The digits of a mains energy meter are read through an opening in its front. This part closes that opening for good.

- Opening: 42 x 17 mm with 1 mm corner radii, in a polycarbonate wall 1.5 mm thick.
- Inside, the wall is flat and free for 3 mm all round the opening. Access is from inside, before the display goes in.
- The display glass, 45 x 22 mm, lies 1.5 mm behind the wall's inner face and may not be touched.
- The outside ends level with the front, so that dirt finds no ledge.
- The joint keeps out dust and dripping water (IP51) from -25 to +55 °C.
- Live circuits lie behind it: flame class V0.
- 50,000 a year.

Clear PC V0 suits this window because it is transparent, meets the flame class and is the same polymer as the wall, so the two can be welded. It is injection moulded in a polished tool and gated on the rim, which the wall hides.

The pane is 41.8 x 16.8 mm, 0.1 mm clear all round. It stands 1.5 mm above its rim, the thickness of the wall, so it ends level with the front once welded. The rim measures 45 x 20 mm and laps 1.5 mm behind the wall on every side. At 1 mm thick it leaves 0.5 mm to the display glass.

A ridge 0.3 mm high and 0.6 mm wide at its foot runs round the rim without a break. It melts first in the weld and gives a closed seam against dust and water. It starts 0.5 mm outside the opening, to keep the melt away from the visible pane.

The part in CadQuery (millimetres):

```python
"""Window. The top of its rim is z = 0."""

import cadquery as cq

WALL, PLAY = 1.5, 0.2
WINDOW_W, WINDOW_L = 42, 17
WINDOW_RIM = 1.5
WINDOW_T = 1
WELD_RIDGE = 0.3


def rounded(width, length, r):
    """A centred rectangle with rounded corners."""
    return cq.Sketch().rect(width, length).vertices().fillet(r)


window = (
    cq.Workplane("XY")
    .placeSketch(rounded(WINDOW_W + 2 * WINDOW_RIM, WINDOW_L + 2 * WINDOW_RIM, 1))
    .extrude(-WINDOW_T)
)
pane = (
    cq.Workplane("XY")
    .placeSketch(rounded(WINDOW_W - PLAY, WINDOW_L - PLAY, 0.9))
    .extrude(WALL)
)

# energy director, drawn before the weld flattens it
ridge = (
    cq.Workplane("XY")
    .placeSketch(rounded(WINDOW_W + 2.2, WINDOW_L + 2.2, 1.6))
    .extrude(WELD_RIDGE, taper=35)
)
ridge_opening = (
    cq.Workplane("XY")
    .placeSketch(rounded(WINDOW_W + 1, WINDOW_L + 1, 1))
    .extrude(WELD_RIDGE, taper=-35)
)

result = window.union(pane).union(ridge.cut(ridge_opening))
```
